On the robot's mast, a light camera bar crosses in front of two posts that stand on the deck. Two of these pieces, one at each post, tie the bar to the mast: 24 a year.

Datum: the post's front outer edge, at the height of the bar's centre line. The post is a 40 × 40 mm slotted profile; the slot in its outer side runs 20 mm behind the front face and takes M5 slot nuts. The bar is a 20 × 20 mm slotted profile lying against the post's front face and running on outwards past it; the slot in its rear face is on the centre line and takes M4 slot nuts.

Bar and cameras weigh under 1 kg together, but people will grab the bar when lifting the robot. The bar's height must stay adjustable on site. Expect rain.

Two faces at right angles have to be joined, so standard 30 × 30 × 3 mm aluminium angle is already the right shape. It needs only sawing to 80 mm and three drilled holes.

One leg lies on the post's outer side, with two 5.5 mm holes 20 mm behind the front face, over the slot. They are 50 mm apart, so the pair of M5 screws resists twisting when someone pulls on the bar. Loosened, the bracket slides up and down the post.

The other leg stands outwards, flush with the post's front, so the bar rests on post and leg together. One 4.5 mm hole, 18 mm out from the post and at mid-length, takes the M4 screw from behind. The bracket is symmetrical end to end, so the same piece fits the left and right posts.

The part in build123d (millimetres):

```python
"""Bar bracket."""

from functools import cache
from build123d import *

CLEAR = {3: 3.4, 4: 4.5, 5: 5.5, 6: 6.6, 8: 9, 10: 11}
ENDS = (1, -1)
SLOT_8 = dict(size=40, mouth=8.2, lip=2.5, inside=20, floor=6.5, web=2, core=6.8, void=6.2)  # 40 x 40 profile, slot 8
ANGLE_W, ANGLE_T, ANGLE_L, ANGLE_PITCH, ANGLE_HOLE = 30, 3, 80, 50, 18
TOP = (Align.CENTER, Align.CENTER, Align.MAX)
CUT = Mode.SUBTRACT


def facing(at, way, x=None):
    """A place whose z axis points along way."""
    return Plane(at, x_dir=x, z_dir=way).location


def block(xs, ys, zs, mode=Mode.ADD):
    with Locations((min(xs), min(ys), min(zs))):
        Box(max(xs) - min(xs), max(ys) - min(ys), max(zs) - min(zs), align=Align.MIN, mode=mode)


def drilled(places, d, depth):
    with Locations(*places):
        Cylinder(d / 2, depth, align=TOP, mode=CUT)


@cache
def make_bar_bracket():
    with BuildPart() as bracket:
        block((0, ANGLE_W), (0, ANGLE_T), (-ANGLE_L / 2, ANGLE_L / 2))
        block((0, ANGLE_T), (0, ANGLE_W), (-ANGLE_L / 2, ANGLE_L / 2))
        drilled([facing((SLOT_8["size"] / 2, 0, end * ANGLE_PITCH / 2), (0, -1, 0)) for end in ENDS], CLEAR[5], ANGLE_T)
        drilled([facing((0, ANGLE_HOLE, 0), (-1, 0, 0))], CLEAR[4], ANGLE_T)
    return bracket.part


result = make_bar_bracket()
```
